- A small window at each side of a robot's head that shows the glow from inside.
- It sits in a slot in the rear head shell: 36 mm high, from z 48 to 84 above the neck joint, and 5 mm deep. The slot is open to the front until the visor closes it.
- The shell's outside lies about 76 mm from the head's middle at z 53, and about 78 from z 66 to 79. Its inside is at about 72 and 75.
- Adhesive holds the window. No load but a fingertip.
- The same piece must fit left and right.
- Indoors. 1,000 a year.

Since the slot is 5 mm deep with flat sides, a piece of 5 mm translucent white sheet fills its depth. I cut it from acrylic by laser: the sheet gives the thickness, the beam leaves a clean edge, and that edge is the face that people see. No mould is needed. Sheet sold as 5 mm may be a quarter of a millimetre thicker, and cast sheet more, which would hold the visor off the shell; so I use only sheet that measures 5.0 mm or less.

The piece is 35.7 mm high. Both ends run level, at z 48.15 and 83.85, until they are clear of the shell's outside. Ends that slope away from the inner edge would leave open gaps in the shell's wall, of about 1 mm at the inside and 2 at the outside, too wide for a thin film of adhesive. Level ends leave 0.15 mm for adhesive at each end, and the piece still goes in when it and the moulded slot are each 0.1 mm out. Its outer edge leans with the swelling of the head and stands proud of it by 2 to 3 mm at the ends, but at mid-height, where the head swells most, by only 0.3 at the front face and 1.1 at the rear one, since the swelling narrows rearward; so a thin line of light can be seen from the front and the rear as well. The inner edge reaches a few millimetres inside the shell, where it picks up the glow.

All corners are rounded, by 2 mm at the inner edge and 1 at the outer, where a rounding of 3 would begin within the shell's wall. Both flat faces are alike, so the piece turned round fits the other ear.

CAD program (FreeCAD, mm):

```python
"""Ear light."""

import math
import FreeCAD as App
import Part
from FreeCAD import Vector


def belt(circles, y):
    """The outline of a belt laid anticlockwise round circles (u, v, radius)."""
    circles = [(Vector(u, y, v), r) for u, v, r in circles]
    runs = []
    for (a, r), (b, s) in zip(circles, circles[1:] + circles[:1]):
        way = b - a
        angle = math.atan2(way.z, way.x) + math.asin((r - s) / way.Length)
        out = Vector(math.sin(angle), 0, -math.cos(angle))
        runs.append((a + out * r, b + out * s, out))
    edges = []
    for (centre, r), (_, end, before), (start, stop, after) in zip(circles, runs[-1:] + runs[:-1], runs):
        middle = centre + (before + after).normalize() * r
        edges.append(Part.Arc(end, middle, start).toShape())
        edges.append(Part.LineSegment(start, stop).toShape())
    return Part.Face(Part.Wire(edges))


def prism(circles, y0, y1):
    return belt(circles, y0).extrude(Vector(0, y1 - y0, 0))


EAR_LIGHT = (48, 84, 5)


def ear_light_outline():
    """Both ends run level, 0.15 short of the slot, until they are clear of the shell's outside."""
    low, high, _ = EAR_LIGHT
    return [(69, low + 2.15, 2), (75.6, low + 1.15, 1), (78.9, high - 1.15, 1), (72, high - 2.15, 2)]


circles = ear_light_outline()
y0 = 0
y1 = EAR_LIGHT[2]

result = prism(circles, y0, y1)
Part.show(result)
```
